We need a push button that sinks a catch plate in a door chain's track, 100,000 a year. Heights are from the track's front face, on the button's axis, at rest.

It slides in a fixed bush, 8 mm across at its top: 6.4 mm bore from 8.5 down to 0.8 mm, then 4.5 mm bore down to −2.1 mm. A coil spring, 6 mm outside and 5 mm inside, stands on the step at 0.8 mm and must be 6.2 mm long at rest. The catch plate is 1.6 mm thick with a 3.1 mm hole. It rests against the bush's lower end and must stay fixed to the button for life.

The stroke is 2.5 mm, ended by the bush's top. The door's surface is at −7.5 mm, and nothing may touch it when pressed. The button may stand up to 17.5 mm high. Thumbs press off centre, at worst with 100 N. The hall is damp.

Every section is round and the diameters fall toward the tail, so the button is turned from stainless 304 bar.

The head's underside lies at 11 mm, 2.5 mm above the bush, which gives the stroke. At 13 mm across and slightly domed, the head suits a thumb. A hard press ends on the bush's top at 100 N / 18 mm² = 5.5 MPa and never reaches the catch's joint.

Under the head, a 6.32 mm barrel 4 mm long closes the bore and ends at 7 mm, so the spring has its 6.2 mm. The 4.44 mm stem passes through the spring and runs in the lower bore. Barrel and stem guide the button at both ends of the bush, which keeps it straight under an off-centre thumb.

A 3 mm tail goes through the catch and is upset to a head 4.5 mm across and 0.7 mm high. The stem's shoulder takes the riveting. Pressed, that head stays 0.6 mm off the door.

The part in CadQuery (millimetres):

```python
"""Button. z = 0 is the track's face, with the button at rest. The barrel under the head covers the spring."""

import math

import cadquery as cq

SHEET = 1.6
HEAD_D, HEAD_RIM, HEAD_DOME = 13, 0.8, 1.5
HEAD_Z = 11  # of the head's underside over the track's face
BARREL_BORE = 6.4
STEM_BORE = 4.5
BARREL_D, BARREL_L, STEM_D = BARREL_BORE - 0.08, 4, STEM_BORE - 0.06
FLARE_H = 0.5
RIVET_D = 3
RIVET_LEAD = 0.3
SET_D, SET_H = 4.5, 0.7
CATCH_Z = -SHEET - FLARE_H  # its face rests against the guide's riveted rim


def riveted_end(z, is_set):
    """A rivet's end below z: its flat head, or the chamfered tail from which that is upset."""
    d, h = (SET_D, SET_H) if is_set else (RIVET_D, SET_H * (SET_D / RIVET_D) ** 2)
    end = cq.Workplane("XY", origin=(0, 0, z - h)).circle(d / 2).extrude(h)
    return end if is_set else end.faces("<Z").edges().chamfer(RIVET_LEAD)


is_set = True

rim, seat, back = HEAD_Z + HEAD_RIM, HEAD_Z - BARREL_L, CATCH_Z - SHEET
dome_r = ((HEAD_D / 2) ** 2 + HEAD_DOME**2) / (2 * HEAD_DOME)
dome_mid = (HEAD_D / 4, rim + HEAD_DOME - dome_r + math.sqrt(dome_r**2 - (HEAD_D / 4) ** 2))

button = (
    cq.Workplane("XZ")
    .polyline([
        (0, back), (RIVET_D / 2, back), (RIVET_D / 2, CATCH_Z), (STEM_D / 2, CATCH_Z), (STEM_D / 2, seat),
        (BARREL_D / 2, seat), (BARREL_D / 2, HEAD_Z), (HEAD_D / 2, HEAD_Z), (HEAD_D / 2, rim),
    ])
    .threePointArc(dome_mid, (0, rim + HEAD_DOME))
    .close()
    .revolve(360, (0, 0), (0, 1))
    .union(riveted_end(back, is_set))
)

result = button
```
